On each side of a cutting tool, two upright steel wings leave an open bay between them. Close it, so that scraps and fingers stay out.

The wings are 20 mm thick and 95 mm apart between centres. Their outer edges form one flat, sloping face, 100 mm high. Each edge has two M5 threads, 10 mm deep, 30 mm above and below the middle. Side bars cross the wings just above and below this face. On one side a fixed block comes within 4.8 mm of the face, about midway between the wings. Elsewhere stay within 14 mm of it, screw heads included.

No load beyond a knock or a jet of water. It is sprayed and hosed every day, close to food, and fitters handle it with bare hands. Two per machine, 40 a year.

A flat plate would shut only the outer side. Between the tool's body and the bars the bay would stay open, by 47 mm above and 72 mm below, and scraps and fingers would still get in. So the cover has two flanges, folded inward between the wings from its upper and lower edges. It is cut from 3 mm sheet of 304, which stays flat over the 75 mm gap when knocked.

It is 115 mm long, so it ends flush with the outer sides of both wings. Over the folds it is 88 mm high on a face of 100, which leaves about 7 mm to either bar; water can run out there and a brush can get in. Where it lies on the wings it is 74 mm high, so that its edges end clear of the folds.

Four 5.5 mm holes match the threads, at 95 x 60 mm. Low button heads keep the outside within 6 mm of the face, and midway there is only the plate, which clears the block. The corners are rounded to 3 mm, and the plate is tumbled so that no edge cuts a hand. Its two ends are alike, so one piece serves both sides. It can't be screwed on upside down, as the longer flange then meets the body.

The flanges are 65 mm wide, which leaves 5 mm to each wing, and both end 6 mm from the body. The upper one is square to the plate and reaches 40 mm in; the lower one slants up to the body and reaches 52 mm in. Water runs down the upper one to the slot at the body, and down the lower one to its fold. Dirt could sit in that fold, so it is rounded to 3 mm inside and open at both ends, where the jet can flush it. The lower flange is folded first, and the upper one with a swan-necked punch that clears it.

The flanges have a price: the cover goes in and out square to the face. On the side with the block it is fitted before the block, and to take it off again, the block and the rods in front of the cover must come off first.

The part in CadQuery (millimetres):

```python
"""Wing cover."""

import cadquery as cq

CLEARANCE = {3: 3.4, 4: 4.5, 5: 5.5, 6: 6.6, 8: 9, 10: 11, 12: 13.5, 16: 17.5, 20: 22}
WING_T = 20
WINGS_X = (45, 140)
WING_COVER_T = 3
WING_COVER_SCREW = 30
WING_COVER_GAP = 5  # from each flange to the wings, for water and a brush
# Across the folds, before they are rounded: y points down and z outward. The flanges end 6 from the tool's body
WING_COVER_FOLDS = [(-44, WING_COVER_T), (-44, -40), (-41, -40), (-41, 0), (44, 0), (6.5, -50), (8.9, -51.8), (50, WING_COVER_T)]

half = (WINGS_X[1] - WINGS_X[0] + WING_T) / 2

part = (
    cq.Workplane("YZ")
    .polyline(WING_COVER_FOLDS)
    .close()
    .extrude(half - WING_T - WING_COVER_GAP, both=True)
)
for z, radius in ((0, WING_COVER_T), (WING_COVER_T, 2 * WING_COVER_T)):  # inside the folds, then outside
    part = part.edges("|X").filter(lambda e: abs(e.Center().z - z) < 0.01).fillet(radius)
part = part.edges().filter(lambda e: e.Center().z < -30 and e.Length() < 4).fillet(3)  # the flanges' corners

plate = (
    cq.Workplane("XY")
    .box(2 * half, 74, WING_COVER_T, centered=(True, True, False))
    .edges("|Z")
    .fillet(3)
    .faces(">Z")
    .workplane(origin=(0, 0, 0))
    .rarray(WINGS_X[1] - WINGS_X[0], 2 * WING_COVER_SCREW, 2, 2)
    .hole(CLEARANCE[5])
)

result = part.union(plate)
```
